- 150 needed a year.
- Removable left wall of a metal box that holds a circuit board, motors and mains parts. A technician takes it off to reach the board's plugs.
- Datum: the wall's lower front corner, on its inner face; y rearward, z up.
- It lies against a plate edge (y 0 to 8) and a foot block (bottom, up to z 16.5). M3 threads: (4, 73.5) and (4, 183.5) in the plate, (68, 6.5) in the block.
- The rear panel's front face is at y 76.
- Above, a hood closes the box at z 234.9. Its lip hangs down outside this wall to z 226.5, with 1.7 mm between lip and inner face; the hood's bend has a 2 mm inner radius.
- The wall goes in from the front, under that lip.
- Wires lie 1 mm behind it.
- Must conduct to earth; drips run down outside. No load but a hand's push.

With wires 1 mm behind it and a lip close in front, this wall can have no flange, bead or dish. It is a flat sheet, laser cut from aluminium 5052, left bare so that it makes contact with the earthed foot block.

The lip's gap of 1.7 mm sets the thickness: 1.52 mm leaves 0.2 mm to slide in. The sheet is 76 mm deep, so its rear edge meets the rear panel. At the top it ends at z 232.9, 2 mm below the hood's underside, where it clears the hood's inner bend and still overlaps the lip by 6.5 mm.

That overlap keeps the upper edge from moving out, so three screws are enough: two along the front and one low at the back. Nothing backs the upper rear corner from inside: taken as a strip 68 mm long and 68 mm wide, it bends in by about 1.5 mm under a push of 20 N and touches the insulated wires. At some 50 MPa it springs back. The screws' holes are 3.4 mm. The corners are rounded by 1 mm.

The model, in OpenSCAD:

```openscad
// Side cover. The brief's datum lies at x 15, y 38, z 16.5 here; x runs into the box.

$fn = 96;

TOWER_W = 118;
TOWER_TOP = 256;
SEAM_Z = 16.5;
MID_X = TOWER_W / 2;
CLEAR_3 = 3.4;
SHEET_T = 1.52;
SHEET_R = 2;
ROOF_STRIP_T = 3.04;
PLATE_Y = 46;
PLATE_T = 8;
PLATE_W = 88;
PLATE_TOP = TOWER_TOP - ROOF_STRIP_T - SHEET_T;
FOOT_BACK = 114;
BOX_X = [MID_X - PLATE_W / 2, MID_X + PLATE_W / 2];
SIDE_SCREWS = [[PLATE_Y - PLATE_T / 2, 90], [PLATE_Y - PLATE_T / 2, 200], [106, 23]];  // two into the pump plate and one into the foot block

// A rectangle between two corners.
module patch(x0, y0, x1, y1, r = 0) {
    translate([x0, y0])
        offset(r = r)
            offset(delta = -r)
                square([x1 - x0, y1 - y0]);
}

module discs(points, d) {
    for (p = points)
        translate(p)
            circle(d = d);
}

// sketch y and z, extrude to the right
module sideways(x0, x1) {
    translate([x0, 0, 0])
        rotate([90, 0, 90])
            linear_extrude(height = x1 - x0)
                children();
}

module side_cover_plan() {
    difference() {
        patch(PLATE_Y - PLATE_T, SEAM_Z, FOOT_BACK, PLATE_TOP - SHEET_R, 1);
        discs(SIDE_SCREWS, CLEAR_3);
    }
}

sideways(BOX_X[0] - SHEET_T, BOX_X[0])
    side_cover_plan();
```
